- Carries the stator and both shaft bearings of a drone's rotor motor, under a pod. Datum: the pod's underside; depths run down from it.
- Pod: 3 mm floor with a 26 mm centre hole and four 4.5 mm holes on a 40 mm circle, at 45° to the arm.
- Stator: 76 mm bore, 8 mm high, 14.5 to 22.5 mm deep, bonded on. Its windings begin 81.5 mm across and stand 2.5 mm out at each end.
- Bearings: 21 mm outside, 5 mm wide. The lower lies 17.5 to 22.5 mm deep and is held; the upper runs from 0.5 mm above the datum to 4.5 mm deep and must float on a wave washer 0.8 mm high.
- Three 3.6 mm leads go from the stator to a slot, 18 x 7 mm, centred 24.5 mm outboard in the pod's floor.
- The spinning hub starts 24 mm deep.
- Loads: 75 N of lift, upward through the lower bearing; 2.7 N m on the stator.
- Outdoors, spray. 240 a year.

Both bearings and the stator must share one axis, so this is a turned part in 6061, hollowed and tapped on the mill afterwards.

The lower bearing seat is 0.006 mm under size, and that alone does not hold the ring: a ring may be 0.009 mm under size itself, and with the motor 25 K warmer the aluminium outgrows the steel by another 0.006 mm. Together they leave 0.009 mm of play, so the lower ring is set in bearing retaining compound, which fills it. A medium-strength grade lets a worn bearing be pressed out again. Only a thin film goes on the seat, so that none is pushed into the balls. The upper seat is 0.01 mm over, so the ring can slide on its washer. Between them an 18.5 mm bore leaves a land that takes the lift: 75 N on 78 mm² is 1 MPa.

The stator sits on a 2 mm wall against an 80 mm shoulder. Inside, the metal is cleared to a 7 mm web with four windows. The 9 mm spokes between them lie at 45°, where the M4 threads need them, and give each the full 7 mm. At 2.7 N m a screw sees only 34 N sideways. One window faces outboard, and an 18 mm notch in the wall beside it lets the leads through. A pilot 2 mm high centres the base in the pod.

The part in CadQuery (millimetres):

```python
"""Motor base. z points up and x outboard along the arm; z = 0 lies 14.5 mm above the pod's underside."""

from math import asin, cos, degrees, radians, sin
import cadquery as cq

LEAD = 0.4


def polar(r, angle):
    return r * cos(radians(angle)), r * sin(radians(angle))


def circle_of(d, count, first=0):
    return [polar(d / 2, first + 360 * k / count) for k in range(count)]


POD_H = 29
POD_TOP = POD_H / 2
MOTOR_HOLES, PILOT_D, PILOT_H = circle_of(40, 4, 45), 26, 2
BASE_TOP_D, SKIRT_D, SKIRT_Z, BASE_WEB_Z = 64, 80, -24, -21.5
BASE_WINDOW, BASE_SPOKE, BASE_NOTCH_W = (14.5, 30), 9, 18
STATOR_BORE = 76
STATOR_Z = -37
STACK_H = 8
BEARING_D = 21
BEARING_H = 5
LAND_D = 18.5
UPPER_BEARING_Z, LOWER_BEARING_Z = -19, STATOR_Z
BEARING_PRESS = 0.006  # the lower ring is also set in retaining compound
BEARING_SLIDE = 0.01
WAVE_H = 0.8


def spin(profile):
    """Revolves points (r, z) about z."""
    return cq.Workplane("XZ").polyline(profile).close().revolve(360, (0, 0, 0), (0, 1, 0))


def petals(r0, r1, count, spoke, corner, z0, z1):
    """Windows between straight spokes."""
    a0, a1 = (180 / count - degrees(asin(spoke / 2 / r)) for r in (r0, r1))
    window = (
        cq.Workplane("XY", origin=(0, 0, z0))
        .moveTo(*polar(r0, -a0))
        .lineTo(*polar(r1, -a1))
        .threePointArc((r1, 0), polar(r1, a1))
        .lineTo(*polar(r0, a0))
        .threePointArc((r0, 0), polar(r0, -a0))
        .close()
        .extrude(z1 - z0)
        .edges("|Z")
        .fillet(corner)
    )
    return [window.rotate((0, 0, 0), (0, 0, 1), 360 * k / count) for k in range(count)]


BASE_TOP_Z = -POD_TOP + PILOT_H
BASE_OUTSIDE = [(STATOR_BORE / 2 - 0.02 - LEAD, STATOR_Z), (STATOR_BORE / 2 - 0.02, STATOR_Z + LEAD), (STATOR_BORE / 2 - 0.02, STATOR_Z + STACK_H),
                (SKIRT_D / 2, STATOR_Z + STACK_H), (SKIRT_D / 2, SKIRT_Z), (BASE_TOP_D / 2, -POD_TOP), (PILOT_D / 2 - 0.03, -POD_TOP),
                (PILOT_D / 2 - 0.03, BASE_TOP_Z - LEAD), (PILOT_D / 2 - 0.03 - LEAD, BASE_TOP_Z)]
SEAT_R, SLIDE_R, WAVE_Z = (BEARING_D - BEARING_PRESS) / 2, (BEARING_D + BEARING_SLIDE) / 2, UPPER_BEARING_Z - WAVE_H
BASE_INSIDE = [(SEAT_R + LEAD, STATOR_Z), (SEAT_R, STATOR_Z + LEAD), (SEAT_R, LOWER_BEARING_Z + BEARING_H), (LAND_D / 2, LOWER_BEARING_Z + BEARING_H),
               (LAND_D / 2, WAVE_Z), (SLIDE_R, WAVE_Z), (SLIDE_R, BASE_TOP_Z - LEAD), (SLIDE_R + LEAD, BASE_TOP_Z)]
BASE_ROOM = (PILOT_D / 2, STATOR_BORE / 2 - 2)


base = spin(BASE_OUTSIDE + BASE_INSIDE[::-1])
base = base.cut(spin([(BASE_ROOM[0], STATOR_Z), (BASE_ROOM[1], STATOR_Z), (BASE_ROOM[1], BASE_WEB_Z), (BASE_ROOM[0], BASE_WEB_Z)]))

for window in petals(*BASE_WINDOW, 4, BASE_SPOKE, 3.2, STATOR_Z, 0):
    base = base.cut(window)

# way of the phase leads
notch = (
    cq.Workplane("XY")
    .box(SKIRT_D - BASE_WINDOW[1], BASE_NOTCH_W, STACK_H, centered=(False, True, False))
    .translate((BASE_WINDOW[1], 0, STATOR_Z))
)
base = base.cut(notch)

screws = cq.Workplane("XY", origin=(0, 0, STATOR_Z)).pushPoints(MOTOR_HOLES).circle(4 / 2).extrude(-STATOR_Z)
result = base.cut(screws)
```
